Where a 16 mm stainless drive shaft leaves the sealed motor box of a pool robot, something must steady it against its gear and keep two lip seals from working out. The box offers a bore 27 mm across and 2.4 mm deep, with the outer seal, 26 mm across, at its bottom, and holes for 2.9 mm screws 21.5 mm to either side of the shaft; the gear begins 7.2 mm out from the bottom of that bore. The shaft turns at 110 rpm in pool water that may carry sand, and presses sideways with up to about 350 N. Two go into each robot, 60,000 a year.

Water is the only lubricant here, so I use acetal, which runs on stainless steel without grease and can be moulded ready to fit.

The length is what the gear leaves: 6.8 mm, with 0.4 mm to spare. At 350 N the pressure is 350/(16 x 6.2) = 3.5 MPa. Acetal bears that at rest, but at a rubbing speed of 0.09 m/s it makes 3.5 x 0.09 = 0.32 MPa m/s, about three times the 0.1 that acetal stands for long when dry, so it is fit only for short bursts, with the water to cool it. The 350 N comes at the motor's peak torque; at work the torque is about a quarter of that, which gives 0.32/4 = 0.08 MPa m/s, just within the limit. Wear with sand still needs a life test. The bore is 16.2 mm, so the shaft has 0.1 mm of room all round.

The part is two thin rings on one flange. The inner ring is the bearing. The outer one, 26.8 mm across, centres it in the box and stands on the rim of the outer seal, which holds both seals in. A solid ring would be over 5 mm thick and would shrink unevenly, taking the bore out of round. Two ears on the 1.8 mm flange take the screws.

CAD program (build123d, mm):

```python
"""Shaft bearing. It runs in water and keeps the lip seals in."""

import math
from build123d import *

BOSS = 7.4
SMALL_CLEAR = 3.3
DRIVE_SEAL = (16, 24, 26)
BEARING_L = 6.8
BEARING_D = 27
BEARING_SPIGOT, BEARING_FLANGE_T, BEARING_SCREW_R = 2.4, 1.8, 21.5
REAR = Plane(origin=(0, 0, 0), x_dir=(1, 0, 0), z_dir=(0, -1, 0))  # outlines in x, z; offsets are -y


def corners(points):
    """Each corner with the one before and after it, and its radius."""
    spots = [Vector(p[0], p[1]) for p in points]
    return [(spots[k - 1], spots[k], spots[(k + 1) % len(spots)], p[2] if len(p) > 2 else 0) for k, p in enumerate(points)]


def outline(points, plane=Plane.XY):
    """A closed wire through corners (u, v) or (u, v, radius)."""
    edges, ends = [], []
    for a, b, c, r in corners(points):
        d0, d1 = (b - a).normalized(), (c - b).normalized()
        half = math.acos(max(-1, min(1, d0.dot(d1)))) / 2
        reach = min(r * math.tan(half), 0.48 * (b - a).length, 0.48 * (c - b).length)
        ends.append((b - d0 * reach, b + d1 * reach, b + (d1 - d0).normalized() * reach * math.tan(half / 2) if reach > 1e-6 else None))
    for (start, end, middle), (following, _, _) in zip(ends, ends[1:] + ends[:1]):
        if middle is not None:
            edges.append(Edge.make_three_point_arc(*(plane.from_local_coords(p) for p in (start, middle, end))))
        edges.append(Edge.make_line(plane.from_local_coords(end), plane.from_local_coords(following)))
    return Wire(edges)


def turned(profile, place=Location()):
    """A profile of (radius, z) corners revolved about z."""
    return Solid.revolve(Face(outline(profile, REAR)), 360, Axis.Z).moved(place)


bore, r, seat = DRIVE_SEAL[0] / 2 + 0.1, BEARING_D / 2 - 0.1, BEARING_SPIGOT
with BuildPart() as bearing:
    with BuildSketch(Plane.XY.offset(seat)):
        Circle(r + 2.5)
        SlotCenterToCenter(2 * BEARING_SCREW_R, BOSS, rotation=90)
        Circle(bore + 1, mode=Mode.SUBTRACT)
        with Locations((0, BEARING_SCREW_R), (0, -BEARING_SCREW_R)):
            Circle(SMALL_CLEAR / 2 + 0.15, mode=Mode.SUBTRACT)
    extrude(amount=BEARING_FLANGE_T)
    add(turned([(r - 2, 0), (r - 0.4, 0), (r, 0.6), (r, seat), (r - 2, seat)]))
    add(turned([(bore + 0.3, 0), (bore + 2, 0), (bore + 2, BEARING_L), (bore + 0.3, BEARING_L), (bore, BEARING_L - 0.3), (bore, 0.3)]))

result = bearing.part
```
